When a car's wheel drops slowly, its damper should pass a little oil before the main valve opens. That valve is a stack of nine plain spring discs, 22.4 mm across, under the piston. The piece to design lies between the stack and the piston's face.

- It fits a 10 mm spigot and is clamped against a 14 mm hub.
- The piston's face has an oil groove from 14 to 20.4 mm diameter, then a flat land to 22.4 mm. A second groove starts there and must stay uncovered.
- With the valve shut, 0.8 to 1.0 mm² must stay open across the land, spread evenly round it.
- It bends with the stack each time the valve opens, and should add no more stiffness than one 0.22 mm steel disc.
- Mineral oil, -30 to 80 °C; 20,000 a year.

The leak can be cut into the disc itself, which leaves the piston's land plain and lets another disc change the tuning.

Its thickness sets the height of the passage. With 0.2 mm strip, three notches 1.5 mm wide give 3 × 1.5 × 0.2 = 0.9 mm². Three at equal angles keep the flow and the bending even.

Each notch runs 2.5 mm in from the rim: 1 mm to cross the land and 1.5 mm to open well into the groove. The next disc closes the notch from below, so the opening is fixed by blanked edges and strip thickness.

The disc is 22.4 mm across, flush with the land, with a 10.1 mm hole that centres it on the spigot. I use hardened spring strip, because it bends with the stack. It is blanked and tumbled; a burr would add a leak of its own.

CAD program (FreeCAD, mm):

```python
"""Bleed disc. Notches across the seat pass the oil at low speed."""

import FreeCAD as App
import Part
from FreeCAD import Vector

slip = 0.1
gallery_w = 3.2
land_w = 1
piston_hub = 14
disc_t = 0.2
bleeds = 3
bleed_w = 1.5
bleed_depth = 2.5
spigot_d = 10


def ring(inside, outside, height):
    return Part.makeCylinder(outside / 2, height).cut(Part.makeCylinder(inside / 2, height))


def galleries(hub):
    """Mean radii of the inner and the outer gallery round a hub."""
    inner = (hub + gallery_w) / 2
    return inner, inner + gallery_w + land_w


def disc_size(gallery):
    return 2 * gallery + gallery_w + 2 * land_w


def make_rebound_disc():
    return ring(spigot_d + slip, disc_size(galleries(piston_hub)[0]), disc_t)


notch = Part.makeBox(
    2 * bleed_depth,
    bleed_w,
    3 * disc_t,
    Vector(disc_size(galleries(piston_hub)[0]) / 2 - bleed_depth, -bleed_w / 2, -disc_t),
)
notches = [
    notch.rotated(Vector(0, 0, 0), Vector(0, 0, 1), i * 360 / bleeds)
    for i in range(bleeds)
]
disc = make_rebound_disc().cut(notches)

result = disc
Part.show(result)
```
